This shaft centres a drone motor's rotor and holds it down against its own lift. Heights are from the underside of the lower bearing.

- Two 6001 bearings (12 mm bore, inner ring about 17 mm outside) sit at 0 to 8 and 27 to 35 mm, with a loose spacer between their inner rings.
- The rotor bell has a 16 mm bore from 39 to 48 mm.
- The propeller's holder sits on the bell at 48 mm and has a 19 mm bore to be centred.
- From below, an M5 × 12 screw with a 1 mm washer must clamp both inner rings.

Lift is up to 300 N, upward. The propeller is screwed to the bell, so its torque bypasses the shaft. Speed is up to 3,800 rpm, outdoors in spray. We need 360 a year.

With no torque to carry, the shaft's work is location and 300 N of pull, so free-cutting 303 stainless is strong enough and needs no plating. It is turned, and the bearing journal is ground.

The journal is 11.99 mm, a close sliding fit in the bearings. It starts at 0.3 mm, just inside the lower ring, so that the screw's washer can bear on the ring and not on the shaft. At 1 mm the washer is too thin for that: between the 8.5 mm screw head and the 12 mm bore it yields at about 0.9 kN, and an M5 tightened to 5.5 N m pulls about 5.5 kN and dishes it onto the shaft. So the washer's designer is asked for one 3 mm thick and 15 mm across, in place of the brief's 1 mm; it bears about 8 kN, and the screw still has 8.7 mm of thread in the shaft. The screw's head comes 2 mm lower, and the motor pod has room for that. The two rings and their spacer are then clamped against the shoulder at 35 mm.

Above that the shaft is 16.04 mm, a 0.04 mm press in the bell. A head 2 mm high sits on top of the bell, so lift pushes the bell against solid metal even if the press slips. The head is 18.96 mm across and also centres the propeller's holder.

The M5 thread is 13 mm deep, with drill run-out beyond.

The model, in CadQuery:

```python
"""Motor shaft, upright. The underside of the lower bearing is at z = 7."""

import cadquery as cq

LEAD_IN = 0.4
PITCH = {3: 0.5, 4: 0.7, 5: 0.8, 6: 1}
BEARING_BORE = 12
BEARING_W = 8
BEARING_LOW = 7
BEARING_HIGH = 34
SEAT_TOP = 55
SHAFT_SEAT_D, SHAFT_PRESS, SHAFT_HEAD_D, SHAFT_HEAD_H, SHAFT_THREAD = 16, 0.04, 19, 2, 13
SHAFT_PLAY = 0.01
SHAFT_SHORT = 0.3


def tapped(z, m, depth):
    """A blind thread, with the tap drill's run-out under it."""
    start = cq.Workplane("XY", origin=(0, 0, z))
    thread = start.circle(m / 2).extrude(depth)
    drill = start.circle((m - PITCH[m]) / 2).extrude(depth + 2 * PITCH[m])
    return thread.union(drill)


def revolved(profile):
    """A profile of (radius, z) turned about z."""
    return cq.Workplane("XZ").polyline(profile).close().revolve(360, (0, 0), (0, 1))


SHAFT_END = BEARING_LOW + SHAFT_SHORT


def shaft_profile():
    c = LEAD_IN
    r = (BEARING_BORE - SHAFT_PLAY) / 2
    seat = (SHAFT_SEAT_D + SHAFT_PRESS) / 2
    head = SHAFT_HEAD_D / 2 - 0.02
    shoulder = BEARING_HIGH + BEARING_W
    top = SEAT_TOP + SHAFT_HEAD_H
    return [
        (0, SHAFT_END),
        (r - c, SHAFT_END),
        (r, SHAFT_END + c),
        (r, shoulder),
        (seat - c, shoulder),
        (seat, shoulder + c),
        (seat, SEAT_TOP),
        (head, SEAT_TOP),
        (head, top - c),
        (head - c, top),
        (0, top),
    ]


def make_motor_shaft():
    return revolved(shaft_profile()).cut(tapped(SHAFT_END, 5, SHAFT_THREAD))


result = make_motor_shaft()
```
